The rotor of a drone motor turns on this piece. Magnets and propeller share one hub, so it passes on no drive torque; it holds hub and bearings together. Heights run up from the lower bearing's underside.
- Two 15 × 28 × 7 mm bearings, at 0 to 7 mm and 31 to 38 mm, with a spacer between their inner rings.
- The hub rests on the upper inner ring. Its 14.98 mm bore runs from 38 to 60 mm.
- Above the hub the propeller's holder leaves a recess 21.05 mm across and 3 mm deep.
- Below the bearings there is a well 22 mm across and 8.9 mm deep at its shallowest.
- The propeller pulls the hub up with as much as 365 N, and the inner rings must stay clamped.
- Up to 3,300 rpm, open to spray.
- We need 2,000 a year.

Thrust tries to lift the hub off the bearings, so the shaft works as a tie through the whole stack. A head 21 mm across and 2.5 mm high sits on the hub and fits the recess with 0.5 mm to spare above. At the bottom an M6 thread, 14 mm deep, takes a screw and washer that pull the inner rings, spacer and hub together.

The shaft ends 0.3 mm above the lower bearing's underside. If it were flush or longer, the washer could seat on the shaft and leave the rings loose.

The bearings set the diameter at 15 mm, which is a 0.02 mm press in the hub. Strength isn't the issue: 365 N over the tapped section's roughly 150 mm² is about 2.5 MPa. I turn it from stainless 303, which cuts freely, and passivate it against the spray.

The model, in CadQuery:

```python
"""Motor shaft. The lower bearing's underside is at z = 30."""

import cadquery as cq

PITCH = {3: 0.5, 4: 0.7, 5: 0.8, 6: 1, 8: 1.25, 12: 1.75, 16: 2}  # ISO 261, coarse
LEAD_IN = 0.5
BEARING_BORE = 15
BELL_BOSS_TOP = 90
SHAFT_HEAD_D = 21
SHAFT_HEAD_H = 2.5
SHAFT_FROM = 30.3
SHAFT_TAP = 14
SHAFT_TAP_D = 6
TAP_RUN_OUT = 2  # pitches of core hole under a thread

r, top = BEARING_BORE / 2, BELL_BOSS_TOP + SHAFT_HEAD_H
pitch = PITCH[SHAFT_TAP_D]

shaft = (
    cq.Workplane("XZ")
    .polyline([
        (0, SHAFT_FROM),
        (r - LEAD_IN, SHAFT_FROM),
        (r, SHAFT_FROM + LEAD_IN),
        (r, BELL_BOSS_TOP),
        (SHAFT_HEAD_D / 2, BELL_BOSS_TOP),
        (SHAFT_HEAD_D / 2, top - LEAD_IN),
        (SHAFT_HEAD_D / 2 - LEAD_IN, top),
        (0, top),
    ])
    .close()
    .revolve(360, (0, 0, 0), (0, 1, 0))
)

tap = (
    cq.Workplane("XY", origin=(0, 0, SHAFT_FROM))
    .circle(SHAFT_TAP_D / 2)
    .extrude(SHAFT_TAP)
    .faces(">Z")
    .workplane()
    .circle((SHAFT_TAP_D - pitch) / 2)
    .extrude(TAP_RUN_OUT * pitch)
)

result = shaft.cut(tap)
```
